A strapped-on battery of up to 125 g rides on this plate, the lid of a small camera drone's hull; a hard landing presses it down with 10 N. Measured from the hull's middle (x right, y forward, mm), the plate rests on four posts with M3 threads at (±17, 49) and (±12.5, −51), and lets a live battery plug of 10.2 × 5.2 mm rise through it at (0, 48.1), long side across. The strap is 20 mm wide and passes round the plate at y = 0, propeller tips sweep by 23 mm from the centreline at y = ±50, the nose piece begins at y = 55.3, and 3,000 are needed a year.

The load is light: 10 N in the middle of the 100 mm between posts gives 250 N mm. Between the strap slots' ends 21 mm of width remains, so a 2 mm plate sees 250 / 14.1 = 18 MPa. Phenolic laminate stands several times that, weighs half as much as aluminium, and doesn't conduct beside the live plug. It is routed from sheet.

The plug's opening has 0.3 mm of room all round. Two slots of 2.2 × 21 mm at x = ±14 take the strap, with over 3 mm of rim outside them. The plate is widest at the front posts, 21.5 mm from the centreline, which keeps it inside the blade tips. It ends at y = 55, just short of the nose piece. Six windows between the strap slots save weight, and a straight web down the middle and slanted bars remain between them.

The model, in FreeCAD:

```python
"""Top plate."""

import FreeCAD as App
import Part
from FreeCAD import Vector
import math

SIDES = (1, -1)
TOP_T = 2
FRONT_POST = (17, 49)
REAR_POST = (12.5, -51)
M3_CLEAR = 3.2
TOP_EDGE = [(11, 55, 3), (14, 53.3, 3), (19.5, 53.3, 3), (22.3, 48.5, 4), (14, 38, 8), (14, 26, 10), (18.5, 18, 8), (18.5, -18, 8),
            (14, -26, 10), (14, -46, 5), (16.6, -51.5, 3.5), (9.5, -57.3, 4)]
STRAP_SLOT_X, STRAP_SLOT = 14, (2.2, 21)
PAD_WINDOWS = [[(3.2, 24), (3.2, 5.7), (8.9, 11.2), (8.9, 18.5)],
               [(3.2, -1.3), (3.2, -8.4), (8.9, -13.9), (8.9, 4.2)],
               [(3.2, -15.4), (3.2, -38.8), (8.9, -33.3), (8.9, -20.9)]]
WINDOW_R = 0.8
PLUG_W = 10.2
PLUG_T = 5.2
PLUG_Y = 48.1
ROUTED_PLAY = 0.3


def both(points):
    """Points of the right side, and their twins on the left."""
    return [(side * x, *rest) for x, *rest in points for side in SIDES]


def whole(half):
    """A closed outline from its right half."""
    return half + [(-x, *rest) for x, *rest in reversed(half) if x]


def outline(points, radius=0):
    """A face through (x, y), all corners of one radius, or (x, y, corner radius)."""
    corners = [Vector(p[0], p[1], 0) for p in points]
    radii = [p[2] if len(p) == 3 else radius for p in points]
    arcs = []
    for i, corner in enumerate(corners):
        back = (corners[i - 1] - corner).normalize()
        ahead = (corners[(i + 1) % len(corners)] - corner).normalize()
        half_angle = back.getAngle(ahead) / 2
        reach = radii[i] / math.tan(half_angle)
        middle = (back + ahead).normalize() * (radii[i] / math.sin(half_angle) - radii[i])
        arcs.append((corner + back * reach, corner + middle, corner + ahead * reach))
    edges = []
    for i, (start, middle, end) in enumerate(arcs):
        edges.append(Part.Arc(start, middle, end).toShape())
        edges.append(Part.LineSegment(end, arcs[(i + 1) % len(arcs)][0]).toShape())
    return Part.Face(Part.Wire(edges))


def rounded_rectangle(x, y, width, height, radius):
    """A face centred on (x, y)."""
    u, v = width / 2, height / 2
    return outline([(x - u, y - v), (x + u, y - v), (x + u, y + v), (x - u, y + v)], radius)


def pad_windows():
    return [outline([(way * x, y) for x, y in window], radius=WINDOW_R) for window in PAD_WINDOWS for way in SIDES]


TOP_HOLES = {M3_CLEAR: both([FRONT_POST, REAR_POST])}

up = Vector(0, 0, TOP_T)
plate = outline(whole(TOP_EDGE)).extrude(up)

openings = pad_windows()
for x, y in both([(STRAP_SLOT_X, 0)]):
    openings.append(rounded_rectangle(x, y, *STRAP_SLOT, WINDOW_R))  # for a 20 battery strap
openings.append(rounded_rectangle(0, PLUG_Y, PLUG_W + 2 * ROUTED_PLAY, PLUG_T + 2 * ROUTED_PLAY, WINDOW_R))  # XT30

cutters = [opening.extrude(up) for opening in openings]
for x, y in TOP_HOLES[M3_CLEAR]:
    cutters.append(Part.makeCylinder(M3_CLEAR / 2, TOP_T, Vector(x, y, 0)))

result = plate.cut(cutters)
Part.show(result)
```
